Background: a drone's autopilot, power board and radios must come out as one unit for service, through a hatch above.

Requirements (x forward, y left, from the aircraft's datum):
- Rear support: a 4 mm bulkhead with its front face at x = -11 and slots for two tenons, 24 wide and 4 thick, at y = ±62.
- Front support: a frame's sill at x = 96 to 102, in a window 232 wide, and two M3 pillars at x = 116, y = ±46. Sill and pillars are level.
- The hatch opening passes 212 mm of width. It lies ahead of the tray's place, clear from about x = 126 forward. Under it a camera stands from x = 170 on, its top 50 mm above the sill.
- Autopilot on four M3 dampers, 84 x 40 mm apart, centred at x = 42, y = 0.
- Power board, 96 x 76 mm, on four M3 standoffs, 86 x 66 apart, centred at x = 42, y = 66.
- Four small boxes on foam tape, at y = -28 to -100.
- Load about 0.3 kg at 3 g. 150 a year.

Removal decides the fastening. Two tenons at the rear slip dry into the bulkhead, and two screws into the pillars hold the front. To take the tray out I undo those two, slide it 6 mm forward off the bulkhead and raise it 4 mm, so that the screw heads under it pass the sill. Then it goes 36 mm forward, 49 mm up to clear the camera, 101 mm forward until its rear edge is under the opening, and out.

It is a flat plate, 135 x 212 mm plus the tenons. The width is all that the hatch opening passes, and the boxes need it. The load is about 9 N at 3 g, so 4 mm birch plywood is ample, and it fits the slots. Laser cutting makes the outline and all holes in one pass; varnish seals it.

All ten holes are 3.4 mm for M3: four for the autopilot, four for the board and two for the pillars. Under the power board a window of 60 x 44 mm takes out about 7 g. The other side stays plain, because the small boxes are taped down there.

CAD program (CadQuery, mm):

```python
"""Avionics tray. Its two tenons sit dry in the bulkhead."""

import cadquery as cq

FRAME = 4
FRONT_BOLT_X = -3
BAR = 16  # square bar for the wing's front bolt, on the bulkhead's front face
FRONT_FRAME_X = FRONT_BOLT_X - (BAR + FRAME) / 2
AVIONICS_TRAY = (289, 62)
TENON = 24
AVIONICS_FRONT, AVIONICS_W, PILLAR_AT = 124, 212, (116, 46)  # this tray is screwed on two pillars, and comes out through the front hatch
AUTOPILOT_X, AUTOPILOT_HOLES = 42, (84, 40)
BOARD_AT = (42, 66)
BOARD_HOLES = (86, 66)


def corners(length, width):
    return [(i * length / 2, k * width / 2) for i in (1, -1) for k in (1, -1)]


AUTOPILOT_FEET = [(AUTOPILOT_X + x, y) for x, y in corners(*AUTOPILOT_HOLES)]
BOARD_FEET = [(BOARD_AT[0] + x, BOARD_AT[1] + y) for x, y in corners(*BOARD_HOLES)]
PILLAR_FEET = [(PILLAR_AT[0], way * PILLAR_AT[1]) for way in (1, -1)]

rear = FRONT_FRAME_X + FRAME / 2
tenons = (
    cq.Workplane("XY")
    .pushPoints([(rear, way * AVIONICS_TRAY[1]) for way in (1, -1)])
    .box(2 * FRAME, TENON, FRAME)
)
window = (
    cq.Workplane("XY")
    .box(60, 44, FRAME)
    .edges("|Z")
    .fillet(13)
    .translate((BOARD_AT[0], BOARD_AT[1], 0))
)

result = (
    cq.Workplane("XY")
    .box(AVIONICS_FRONT - rear, AVIONICS_W, FRAME)
    .edges("|Z")
    .fillet(4)
    .translate(((AVIONICS_FRONT + rear) / 2, 0, 0))
    .union(tenons)
    .cut(window)
    .faces(">Z")
    .workplane(origin=(0, 0, 0))
    .pushPoints(AUTOPILOT_FEET + BOARD_FEET + PILLAR_FEET)
    .hole(2 * 1.7)
)
```
